Design the moving surface at the rear of a drone's right tail panel. It sits at the far end of the aircraft, where weight hurts most.

Measured from the hinge line and its inner end:
- Hinge line 439 long, swept forward 8.6° towards the tip. Both ends of the surface must lie along the flight direction.
- The surface reaches 80 behind the hinge. At neutral its top slopes down 5.5° aft, in line with the panel.
- It swings 25° up and down. The fixed panel's rear face is 4.2 ahead of the hinge line.
- Four hinge forks, 14 wide, at 30, 155, 280 and 405. Each has a 4 mm shank, 20 long, starting 7.5 behind the hinge and 2 below it.
- A control horn sits underneath at 102, located by a 4 mm peg, 6 long. The peg enters square to the lower face, 18 behind that face's front edge.
- Air load about 9 N. Two a year.

Its volume is about 307 cm³: in 30 kg/m³ polystyrene foam that is under 10 g, against some 300 g in solid nylon. One thin ply of glass gives the foam its skin. With forks and horn glued in, 9 N is no trouble.

I keep one section over the whole length, so the strip can be sawn from sheet and tapered in a straight pass on the router. It is 15.9 deep just behind the hinge and 1.2 at the trailing edge. Both ends are mitred at 8.6°.

The front is bevelled below the hinge. At 25° down the bevel's corners stay about 0.5 clear of the fixed panel, and at 25° up the top corner stays about 0.4 clear, before the glass goes on.

Four notches, 14.6 wide, take the forks, with a 4.1 hole 21 deep behind each for its shank. A fifth hole, 7 deep in the lower face, locates the horn.

The part in FreeCAD (millimetres):

```python
"""Right ruddervator.

Built round the hinge line, from its inner end: the tip lies towards -x, y runs aft. The top is drawn level; fitted, it slopes down 5.5 degrees aft.
"""

import math
import FreeCAD as App
import Part
from FreeCAD import Vector

BOND = 0.3  # glue gap on each side of a hinge fork
TAIL_SPAN = 434
TAIL_ROOT, TAIL_TIP = (1082, 412, 1412), (1262, 164, 1346)
ARM_FACE = 4
POCKET_R = 2.5
SHANK_HOLE = 4.1
STRIP = ((-2.8, 3.5), (80, 3.5), (80, 2.3), (3, -12.4), (-2.8, -2.5))
FORK_W, FORK_BACK, FORK_Z, FORK_SHANK_L = 14, 7.5, -2, 20
SADDLE_PEG_Y = 18
SADDLE_PEG_L = 6


def cos(a):
    return math.cos(math.radians(a))


def rod(a, b, d):
    """A boss or a bore from one point to another."""
    return Part.makeCylinder(d / 2, (b - a).Length, a, b - a)


FIRST, LAST = 1, TAIL_SPAN
LUGS = (30, 155, 280, 405)
HORN = 100
STRIP_MITRE = math.degrees(math.atan2(TAIL_ROOT[2] - TAIL_TIP[2], TAIL_SPAN))
STRIP_ENDS = [x / cos(STRIP_MITRE) for x in (FIRST, LAST)]
HORN_X = HORN + ARM_FACE / 2


def strip_holes():
    """Mouth, direction and depth of the holes for the hinge forks and the horn."""
    aft, front = (Vector(HORN_X, *p) for p in STRIP[2:4])
    along = (aft - front).normalize()
    inward = Vector(1, 0, 0).cross(along)
    holes = [(Vector(x, FORK_BACK, FORK_Z), Vector(0, 1, 0), FORK_SHANK_L + 1) for x in LUGS]
    holes.append((front + along * SADDLE_PEG_Y, inward, SADDLE_PEG_L + 1))
    return holes


def make_left_ruddervator():
    points = [Vector(-20, y, z) for y, z in STRIP]
    profile = Part.Face(Part.makePolygon(points + points[:1]))
    strip = profile.extrude(Vector(STRIP_ENDS[1] + 40, 0, 0))

    cuts = []
    for x, start in zip(STRIP_ENDS, (-60, 0)):
        end = Part.makeBox(60, 400, 100, Vector(start, -200, -50))
        end.rotate(Vector(0, 0, 0), Vector(0, 0, 1), STRIP_MITRE)
        end.translate(Vector(x, 0, 0))
        cuts.append(end)

    # Notches for the hinge forks
    width = FORK_W + 2 * BOND
    for x in LUGS:
        notch = Part.makeBox(width, 20, 40, Vector(x - width / 2, FORK_BACK - 20, -20))
        upright = [e for e in notch.Edges if e.BoundBox.ZLength > 39]
        cuts.append(notch.makeFillet(POCKET_R, upright))

    for mouth, inward, depth in strip_holes():
        cuts.append(rod(mouth - inward, mouth + inward * depth, SHANK_HOLE))

    for tool in cuts:
        strip = strip.cut(tool)
    return strip.removeSplitter()


part = make_left_ruddervator()

result = part.mirror(Vector(0, 0, 0), Vector(1, 0, 0))
Part.show(result)
```
